In a water-powered toy hand, a piston pushed by the wearer's finger sends water down a tube. This part is the barrel round that piston.

Datum: the swing axis, with distances along the barrel.

- Piston: rubber cap for a 9.5 mm bore. Its tip travels from 6.5 to 31.8 mm.
- Open end at 47.5 mm. A two-part collar, 12.7 mm inside, closes over it and holds by two opposite slots, 1.8 × 6.2 mm, centred 2.6 mm behind the end.
- Supports: two posts, 17.8 mm apart. Each has a 3.2 mm round seat with a 2.6 mm throat opening upward. Neighbouring barrels share the posts, so nothing may pass 11 mm from the middle.
- The barrel works nearly level and may be fitted upright.
- Tube: 4 mm outside, 2.5 mm inside, leaving the closed end in line.
- Pressure up to 6 bar, a thrust of 42 N.
- Tap water and silicone oil.
- 300,000 a year.

Polypropylene stands water and oil and is cheap to mould. A 1.5 mm wall makes the barrel 12.5 mm outside, to suit the collar. At 6 bar its hoop stress is 0.6 × 9.5/3 = 1.9 MPa.

The bore's floor is at 4 mm, 2.5 mm short of the piston's nearest point. A chamfered mouth leads the rubber in, and two lugs fill the collar's slots.

The trunnions are 3 mm round with flats 2.4 mm apart. They drop through the throat with the barrel upright and are captive once it is level. Shoulders of 4.2 mm centre it, with 0.4 mm free at each post. The trunnions end 10.4 mm from the middle, so a barrel that slides over reaches 10.8 mm, within its limit of 11 mm, and its other trunnion still lies 1.1 mm deep in its post. Trunnions that ended at 10.8 mm would reach 11.2 mm, 0.2 mm past the limit, and could rub on the neighbour's. At their root each side has 21 N × 4.05 mm/7.3 mm³ = 12 MPa.

The nozzle leaves through the swing axis, so the tube hardly moves as the barrel swings. It is 3.1 mm across with a 3.5 mm barb, to stretch the tube.

Injection moulding parts the barrel lengthwise; one slide draws the bore and the nozzle's hole.

The part in CadQuery (millimetres):

```python
"""Master cylinder."""

from math import copysign
import cadquery as cq

DRAFT = 1
PLAY = 0.2
SNAP = 0.4  # a C clip's throat is this much narrower than its pin
MAIN_PIVOT = 4.4
PITCH = 22
TRUNNION = 3
MASTER_BORE = 9.5
MASTER_FLOOR = 4
MASTER_MOUTH = 47.5
BARREL_WALL = 1.5
NOZZLE_D = 3.1
NOZZLE_BARB = 3.5
NOZZLE_BORE = 1.4
NOZZLE_LENGTH = 6
MASTER_NOZZLE = -2 - NOZZLE_LENGTH
LUG_X, LUG_LENGTH, LUG_WIDTH = -2.6, 1.6, 6  # from the mouth


def pin(diameter, start, end):
    """A round pin along z from start to end."""
    return cq.Workplane("XY", origin=(0, 0, start)).circle(diameter / 2).extrude(end - start)


def key_pin(diameter, start, end):
    """A pin with two flats: it slips into its seat at an angle that the barrel never has in use, and can't come out at any other."""
    flat = (diameter - SNAP - PLAY) / 2
    return pin(diameter, start, end).intersect(cq.Workplane("XY").box(2 * diameter, 2 * flat, 2 * PITCH))


def turn(profile):
    """A profile of (place along the axis, radius) revolved about the x axis."""
    return cq.Workplane("XY").polyline(profile).close().revolve(360, (0, 0), (1, 0))


def barrel(bore_d, floor, mouth, lug_out):
    """A barrel along x, open at the mouth, with two lugs for its collar."""
    inner, outer = bore_d / 2, bore_d / 2 + BARREL_WALL
    tube = turn([(floor - 1.7, 0), (floor - 1.5, outer - 1.2), (floor - 0.3, outer), (mouth - 0.1, outer), (mouth, inner + 0.4), (mouth - 0.8, inner), (floor, inner), (floor, 0)])
    x = mouth + LUG_X
    low, high = inner + 0.6, outer + lug_out
    lugs = (
        cq.Workplane("XY")
        .pushPoints([(x, way * (low + high) / 2) for way in (1, -1)])
        .rect(LUG_LENGTH, high - low)
        .extrude(LUG_WIDTH / 2, both=True)
    )
    return tube.union(lugs)


def nozzle(body, start, end):
    """The body with a barbed nozzle along x, bored through."""
    way, r = copysign(1, end - start), NOZZLE_D / 2
    spout = turn([(start, 0), (start, r), (end - 2.4 * way, r), (end - 2.2 * way, NOZZLE_BARB / 2), (end, r - 0.25), (end, 0)])
    bore = cq.Workplane("YZ", origin=(end, 0, 0)).circle(NOZZLE_BORE / 2).extrude(start - 3 * way - end)
    return body.union(spout).cut(bore)


piece = barrel(MASTER_BORE, MASTER_FLOOR, MASTER_MOUTH, 1.7)

x0, x1 = -1.9, MASTER_FLOOR - 1.2
block = (
    cq.Workplane("XZ", origin=((x0 + x1) / 2, 0, 0))
    .placeSketch(cq.Sketch().rect(x1 - x0, 11.2).vertices().fillet(1))
    .extrude(1.9, both=True, taper=DRAFT)
)
piece = piece.union(block)

for way in (1, -1):
    piece = piece.union(pin(MAIN_PIVOT - 0.2, way * 3, way * (PITCH / 2 - 2.5)))
    piece = piece.union(key_pin(TRUNNION, way * 3, way * (PITCH / 2 - 0.6)))  # clear of the neighbour's, even when the barrel slides over by 0.4

result = nozzle(piece, MASTER_FLOOR - 2, MASTER_NOZZLE)
```
